The barrel is the body of an electric cylinder and carries 4 kN along its length, both ways. The datum is its lower end, on the axis.

A bearing block closes the lower end and a guide plate the upper one, 224 mm apart. Both have 49.97 mm spigots and M5 screws on a 52 mm square, which reach up to 11 mm in. A piston with a 49.9 mm wear band slides in the bore, and the barrel is pushed over it, lower end first. The piston's key, 8 mm wide, reaches 27 mm from the axis at the front; allow 0.4 mm of play.

At the back, 27 mm up, a G1/8 breather port must open over a grease nipple whose tip is 23 mm from the axis. Magnetic switches need T-slots: mouth 5.2, inside 7, depth 5 mm. A motor stands in front and may come within 35.5 mm of the axis. 600 a year.

Slots and a keyway along the whole length call for an extrusion. At 600 a year one die is cheaper than milling them. The alloy is 6063-T6, anodised; being non-magnetic, it lets the switches sense the piston.

The section is 63 mm square and stays 4 mm clear of the motor at its nearest. Two T-slots run along each face, 17 mm either side of the middle. That leaves the corners solid for the M5 threads, which are 14 mm deep and carry 1 kN each.

The bore is finished to 50 mm and honed, which also centres both spigots. The keyway is 8.4 mm wide and ends 27.5 mm from the axis, with about 3 mm of wall behind it. A 1 mm lead-in at the lower end closes the split wear band as the barrel goes on. The breather's port has a 16 mm spot face, 30 mm from the axis.

The model, in build123d:

```python
"""Barrel."""

import math
from build123d import *

OVERTRAVEL = 2  # from each end of the stroke to its bumper
PITCH = {3: 0.5, 4: 0.7, 5: 0.8, 6: 1, 8: 1.25}  # coarse threads
CORE = {3: 2.5, 4: 3.3, 5: 4.2, 6: 5, 8: 6.8}  # tap drills
BOX_H = 36
BARREL_SQ, BARREL_R, BARREL_L, BLOCK_H = 63, 4.5, 224, 15
FLUTE_W, FLUTE_D = 20, 62  # the round wall shows in a shallow flute on each side
T_AT, T_MOUTH, T_LIP, T_WIDE, T_DEEP, DIE_R = 17, 5.2, 1.5, 7, 5, 0.4  # slots for T-type cylinder switches
TIE_SQ = 52
BORE, BORE_LEAD_IN, TIE_THREAD, KEYWAY_TO, KEYWAY_PLAY = 50, 1, 14, 27.5, 0.4
PORT_D = 9.728
GREASE_SEAT = 30
GREASE_SEAT_D = 16
BLOCK_TOP_SPIGOT = 3.5
CLAMP_GAP = 0.5  # from the bearing block's spigot up to the retainer, which clamps the screw's bearings
RETAINER_T = 5
NUT_FLANGE_T = 10
REAR_BUMPER = (42, 22, 6)
STRIKER_T = 5
SLIDE_W = 8
Z_BARREL = BOX_H + BLOCK_H
Z_RETAINER = Z_BARREL + BLOCK_TOP_SPIGOT + CLAMP_GAP
Z_STRIKER = Z_RETAINER + RETAINER_T + REAR_BUMPER[2] + OVERTRAVEL
Z_NUT = Z_STRIKER + STRIKER_T
Z_GREASE = Z_NUT + NUT_FLANGE_T / 2
UP = (Align.CENTER, Align.CENTER, Align.MIN)
DOWN = (Align.CENTER, Align.CENTER, Align.MAX)
FLIP = Rot(180, 0, 0)


def points(pattern):
    return [(round(place.position.X, 3), round(place.position.Y, 3)) for place in pattern.local_locations]


TIE_HOLES = points(GridLocations(TIE_SQ, TIE_SQ, 2, 2))


def drilled_depth(d, thread):
    """A blind hole is drilled three pitches deeper than its thread."""
    return thread + 3 * PITCH[d]


def tapped_hole(d, thread):
    """The metal that a blind thread takes away, from z = 0 downward."""
    core, depth = CORE[d] / 2, drilled_depth(d, thread)
    return turned([(0, 0), (d / 2, 0), (d / 2, -thread), (core, -thread), (core, -depth), (0, -depth - core * math.tan(math.radians(20)))])


def turned(profile):
    with BuildPart() as part:
        with BuildSketch(Plane.XZ):
            Polygon(*profile, align=None)
        revolve(axis=Axis.Z)
    return part.part


def barrel_outline():
    with BuildSketch() as side:
        with Locations((BARREL_SQ / 2, 0)):
            Rectangle(2 * T_DEEP, FLUTE_W)
        Circle(FLUTE_D / 2, mode=Mode.SUBTRACT)
        with Locations((BARREL_SQ / 2, -T_AT), (BARREL_SQ / 2, T_AT)):
            Rectangle(2 * T_DEEP, T_MOUTH)
            with Locations((-(T_DEEP + T_LIP) / 2, 0)):
                Rectangle(T_DEEP - T_LIP, T_WIDE)
    with BuildSketch() as outline:
        RectangleRounded(BARREL_SQ, BARREL_SQ, BARREL_R)
        with PolarLocations(0, 4):
            add(side.sketch, mode=Mode.SUBTRACT)
        fillet([v for v in outline.vertices() if min(abs(v.X), abs(v.Y)) < T_AT + T_WIDE], DIE_R)
    return outline.sketch


def barrel_bore(d):
    """The bore, with the keyway for the piston's slide key."""
    with BuildSketch() as bore:
        RectangleRounded(SLIDE_W + KEYWAY_PLAY, KEYWAY_TO, DIE_R, align=(Align.CENTER, Align.MAX))
        Circle(d / 2)
    return bore.sketch


with BuildPart() as barrel:
    extrude(barrel_outline(), BARREL_L)
    extrude(barrel_bore(BORE), BARREL_L, mode=Mode.SUBTRACT)
    Cone(BORE / 2 + BORE_LEAD_IN, BORE / 2 - BORE_LEAD_IN, 2 * BORE_LEAD_IN, align=UP, mode=Mode.SUBTRACT)  # closes the wear band as it enters
    with Locations(*TIE_HOLES), Locations(FLIP, Pos(0, 0, BARREL_L)):
        add(tapped_hole(5, TIE_THREAD), mode=Mode.SUBTRACT)
    with Locations(Pos(0, GREASE_SEAT, Z_GREASE - Z_BARREL) * Rot(-90, 0, 0)):  # G1/8 breather port, over the nut's nipple at home
        Cylinder(GREASE_SEAT_D / 2, 2, align=UP, mode=Mode.SUBTRACT)
        Cylinder(PORT_D / 2, GREASE_SEAT, align=DOWN, mode=Mode.SUBTRACT)

result = barrel.part
```
